A small hydraulic tank has a removable steel lid, and this part seals it against mineral oil splashing inside and dust outside. The tank's welded rim is a flat frame, 350 × 400 mm outside and 30 mm wide; the lid is a flat plate of the same outline. Eight M6 screws pull them together, at the corners and the middles of the sides: 320 mm apart across the width, 370 mm along the length. There is no pressure beyond that of a breathing tank, but painted, welded faces are never quite flat. Twenty a year, plus spares.

With no pressure to hold, the gasket only has to fill the unevenness of two painted faces. I use nitrile rubber, which stands mineral oil, in 2 mm sheet, tightened to about 1.6 mm. A squeeze of a fifth leaves the rubber something to follow with between screws up to 185 mm apart.

Solid sheet can't be squeezed that far here. It gives only by bulging at its edges, and in a band 30 mm wide and 2 mm thick a fifth takes well over 10 MPa between dry faces: more than 400 kN on 41,400 mm², where eight M6 screws pull about 70 kN. They would squeeze it by a few hundredths of a millimetre and leave gaps where the faces dip. So the sheet is closed-cell nitrile sponge, of a grade that gives a fifth at about 0.1 MPa, or 0.5 kN a screw.

The screws alone would crush sponge flat. So the gasket's eight holes are 12.5 mm, not the 6.6 mm that would clear a screw, and each takes a plain M6 washer, 12 mm across and 1.6 mm thick, on which the lid comes to rest. The eight washers are ordered with the gasket.

It covers the whole 30 mm rim in one piece, so no joint can leak at a corner. The screw holes' centres lie 15 mm from the edges, in the middle of the rim, with rubber on both sides of every screw: over 8 mm of it beside each hole. The inner corners have a 10 mm radius, which keeps them from tearing when the frame is lifted off.

It is cut from flat sheet; a moulded seal would need a mould and a groove for no gain here.

CAD program (CadQuery, mm):

```python
"""Tank gasket."""

import cadquery as cq

TANK_W = 350
TANK_L = 400
TANK_RIM = 30
GASKET_T = 2  # closed-cell nitrile sponge, squeezed by a fifth
LID_HOLES = [(i * (TANK_W - TANK_RIM) / 2, j * (TANK_L - TANK_RIM) / 2) for i in (-1, 0, 1) for j in (-1, 0, 1) if i or j]
WASHER_HOLE = 12.5  # round a plain M6 washer, 12 x 1.6, on which the lid comes to rest

length = TANK_W
width = TANK_L
rim = TANK_RIM
thickness = GASKET_T
d = WASHER_HOLE
points = LID_HOLES

opening = (
    cq.Workplane("XY")
    .rect(length - 2 * rim, width - 2 * rim)
    .extrude(thickness)
    .edges("|Z")
    .fillet(10)
)

ring = (
    cq.Workplane("XY")
    .rect(length, width)
    .extrude(thickness)
    .edges("|Z")
    .fillet(2)
    .cut(opening)
    .faces(">Z")
    .workplane(origin=(0, 0, 0))
    .pushPoints(points)
    .hole(d)
)

result = ring
```
